This is the cutter body of a hand-held bevelling tool, turning at 6,000 rpm, clockwise from above. Heights are from its lower end.

- Above: the spindle's 28 mm face at 36, with a 13 mm register 5 mm deep, then an M12 x 1.5 thread from 41 to 59.
- Below: a guide roller on two bearings of 5 mm bore, between 6.5 and 16, held by an M5 nut from underneath. The roller is 19 mm across and its rim reaches 16.5.
- Cutting edges: three bought triangular inserts, 7.94 mm inscribed circle, 3.18 mm thick, 11° flanks, M3 screws. Lower corner at radius 8.5, height 16; the edge rises outward at 45°.

It runs inside a 40 mm hole. Torque peaks at 4 N m, and the roller takes 250 N sideways. The user changes the head with a standard 34-36 hook spanner. 3,000 a year.

Everything is held by one turned body, so the inserts run true to the spindle. The 5 mm stem decides the steel: 250 N at the lower end of the roller's running face, 9 mm from the shoulder, bends it to about 180 MPa, reversing each turn. I use 42CrMo4, toughened to 34 HRC, with stem and register ground.

The register is 12.97 mm, a close fit in the spindle, and the right-hand thread tightens under the cut. The collar is 36 mm across, 2 mm clear of the hole all round, with three notches for the hook spanner.

Below it a 45° cone lies 0.57 mm behind the cutting edges. Three flutes give the chips room. Each insert lies in a pocket whose two walls slope with its flanks, and the screw hole is 0.1 mm off centre, so the screw draws the insert into both. A relief clears the insert's inner corner. A small 7.2 mm shoulder bears on the bearing's inner ring only.

The part in FreeCAD (millimetres):

```python
"""Milling head."""

from math import cos, radians, sin, tan
import FreeCAD as App
import Part
from FreeCAD import Vector

ROLLER_TOP = 16
NOSE_Z = 36
HEAD_RELIEF = (10, 40, 43)
HEAD_D = 36
HEAD_OUT = [(0, 0), (3.8, 0), (5, 0.6), (5, ROLLER_TOP), (7.2, ROLLER_TOP), (7.2, 16.6), (16.6, 16.6), (HEAD_D, 26.3),
            (HEAD_D, NOSE_Z - 0.5), (HEAD_D - 1, NOSE_Z), (12.97, NOSE_Z), (12.97, HEAD_RELIEF[1]),
            (HEAD_RELIEF[0], HEAD_RELIEF[1]), (HEAD_RELIEF[0], HEAD_RELIEF[2]), (12, HEAD_RELIEF[2]),
            (12, 54.9), (9.8, 56), (0, 56)]  # diameter and height
NOTCH_W, NOTCH_DEPTH, NOTCH_Z, NOTCH_R = 5, 2.5, 29, 1.5  # in the head's collar, for a hook spanner DIN 1810 A 34-36
INSERTS, INSERT_IC, INSERT_T, INSERT_RELIEF, BEVEL = 3, 7.94, 3.18, 11, 45  # ISO 1832 TPMT 1303


def polar(start, length, angle):
    """The point at a distance and an angle from another."""
    return (start[0] + length * cos(radians(angle)), start[1] + length * sin(radians(angle)))


INSERT_TIP = (8.5, ROLLER_TOP)  # radius and height of its lower corner
INSERT_AT = polar(INSERT_TIP, INSERT_IC, BEVEL + 30)  # radius and height of its screw
INSERT_SCREW_AT = polar(INSERT_AT, 0.1, BEVEL + 90)  # off centre, so that it draws the insert into both walls
FLUTE_X, FLUTE_TOP, FLUTE_R = 3.7, 30, 2.5
SEAT_WALL = (0.5, 2.2)  # between these depths the seat's walls slope with the insert's flanks
SEAT_STEPS = [(0.3, SEAT_WALL[0]), (-SEAT_WALL[1] * tan(radians(INSERT_RELIEF)), INSERT_T)]  # play and depth: clear of the idle edges, and of the foot


def insert_outline(play=0):
    return [polar(INSERT_AT, INSERT_IC + 2 * play, BEVEL + 90 + 120 * k) for k in range(3)]


def closed_wire(points, y=0):
    """The polygon through points given as x and z."""
    return Part.makePolygon([Vector(x, y, z) for x, z in points + points[:1]])


flute = Part.makeBox(25 - FLUTE_X, 20, FLUTE_TOP - 10, Vector(FLUTE_X, -20, 10))
flute = flute.makeFillet(
    FLUTE_R, [e for e in flute.Edges if e.CenterOfMass.isEqual(Vector(FLUTE_X, -10, FLUTE_TOP), 1e-6)]
)

seat = [Part.Face(closed_wire(insert_outline(play))).extrude(Vector(0, depth, 0)) for play, depth in SEAT_STEPS]

slope_depth = SEAT_WALL[1] + 0.5
seat_slope = Part.makeLoft(
    [
        closed_wire(insert_outline()),
        closed_wire(insert_outline(-slope_depth * tan(radians(INSERT_RELIEF))), slope_depth),
    ],
    True,  # solid
    True,  # ruled
)

# clears the insert's inner corner
slot_angle = BEVEL + 90
slot_ends = []
for angle in (slot_angle, slot_angle + 180):
    centre = polar(INSERT_AT, INSERT_IC - 2.7, angle)
    slot_ends.append([Vector(x, 0, z) for x, z in (polar(centre, FLUTE_R, angle + a) for a in (-90, 0, 90))])
first, second = slot_ends
relief = Part.Face(Part.Wire([
    Part.Arc(*first).toShape(),
    Part.LineSegment(first[2], second[0]).toShape(),
    Part.Arc(*second).toShape(),
    Part.LineSegment(second[2], first[0]).toShape(),
])).extrude(Vector(0, INSERT_T, 0))

screw_hole = Part.makeCylinder(3 / 2, 13, Vector(INSERT_SCREW_AT[0], 0, INSERT_SCREW_AT[1]), Vector(0, 1, 0))  # M3

notch_length = HEAD_D / 2 + NOTCH_DEPTH
notch = Part.makeBox(
    NOTCH_W, notch_length, 10,
    Vector(-NOTCH_W / 2, -(HEAD_D / 2 - NOTCH_DEPTH) - notch_length, NOTCH_Z),
)
notch = notch.makeFillet(NOTCH_R, [e for e in notch.Edges if abs(e.tangentAt(e.FirstParameter).y) > 0.9])

head = Part.Face(closed_wire([(d / 2, z) for d, z in HEAD_OUT])).revolve(Vector(0, 0, 0), Vector(0, 0, 1), 360)
for tool in (flute, *seat, seat_slope, relief, screw_hole, notch):
    for k in range(INSERTS):
        head = head.cut(tool.rotated(Vector(0, 0, 0), Vector(0, 0, 1), 360 * k / INSERTS))

result = head.removeSplitter()
Part.show(result)
```
